- Upright pivot for the steering levers and cranks under a towed cart; four a cart, 640 a year.
- Heights are from the floor. The pin hangs from a steel plate whose underside is at 208 mm.
- It carries a swinging hub, 30 mm high and centred at 160 mm. The hub has two dry-running bushes of 25 mm bore, with flanges 35 mm across and 1.5 mm thick on its top and bottom.
- The hub goes on from below, must turn freely and must not drop off.
- The hardest-worked pin takes the drawbar's pull, 5,000 N sideways at the hub's middle.

Hub and flanges stack to 33 mm. The journal is 33.4 mm long, so the hub keeps 0.4 mm of play however hard the nut is tightened. It is turned to 24.97 mm for the bushes' 25 mm bore.

Above it a 36 mm collar, 31.3 mm long, bridges the gap to the plate. It gives the upper flange a face to run on and the weld a larger circle. Below, an M20 thread takes a lock nut and washer that hold the hub up.

The pin is a cantilever, so I check both steps. At the collar's foot the lever is 16.7 mm: 83 N m on 24.97 mm gives 55 MPa. At the plate it is 48 mm: 240 N m on 36 mm gives 52 MPa. The two are nearly even, and S355 welds well and bears both easily. All steps are turned from one bar.

The model, in build123d:

```python
"""Pivot pin, upright as fitted. z = 0 is the journal's lower end, 143.3 above the floor."""

import math
from build123d import *

HEAVY = 12
DRAWBAR_Z = 160
HITCH_PIN = 25
BEAM_Z = 220
EYE_H = 30
BUSHES = {25: (28, 11.5, 35, 1.5), 20: (23, 21.5, 30, 1.5), 16: (18, 17, 24, 1)}  # ISO 3547, by bore: outside, length, flange and its thickness


def outline(corners):
    """A face through corners (u, v) or (u, v, radius)."""
    spans = []
    for before, corner, after in zip([corners[-1], *corners], corners, [*corners[1:], corners[0]]):
        p = Vector(*corner[:2])
        if len(corner) < 3 or not corner[2]:
            spans.append((p, None, p))
            continue
        a, b = (Vector(*before[:2]) - p).normalized(), (Vector(*after[:2]) - p).normalized()
        half, r = math.acos(a.dot(b)) / 2, corner[2]
        spans.append((p + a * (r / math.tan(half)), p + (a + b).normalized() * (r / math.sin(half) - r), p + b * (r / math.tan(half))))
    edges = []
    for (start, mid, end), (onward, _, _) in zip(spans, [*spans[1:], spans[0]]):
        edges += [Edge.make_three_point_arc(start, mid, end)] if mid else []
        edges += [Edge.make_line(end, onward)] if (onward - end).length > 1e-6 else []
    return Face(Wire(edges))


def turned(start, outside, inside=(), edge=0.5):
    """The half section of a turned piece. Steps are (diameter, z where it ends); outer corners get a lead-in chamfer."""
    def side(steps, out):
        points, z = [], start
        for k, (d, end) in enumerate(steps):
            for other, at, way in ((k - 1, z, 1), (k + 1, end, -1)):
                drop = out * (d - steps[other][0]) / 2 if 0 <= other < len(steps) else edge
                c = min(edge, drop) if d else 0
                points += [(d / 2 - out * c, at), (d / 2, at + way * c)][::way] if c > 0 else [(d / 2, at)]
            z = end
        return points
    points = side(outside, 1) + side(inside or [(0, outside[-1][1])], -1)[::-1]
    return Plane.XZ * outline([p for p, q in zip(points, [points[-1], *points]) if math.dist(p, q) > 1e-6])


JOURNAL = EYE_H + 2 * BUSHES[HITCH_PIN][3] + 0.4
PIN_FOOT = DRAWBAR_Z - JOURNAL / 2

with BuildPart() as pin:
    revolve(turned(-30, [(20, -5), (16.4, 0), (HITCH_PIN - 0.03, JOURNAL), (36, BEAM_Z - HEAVY - PIN_FOOT)], edge=1), Axis.Z)

result = pin.part
```
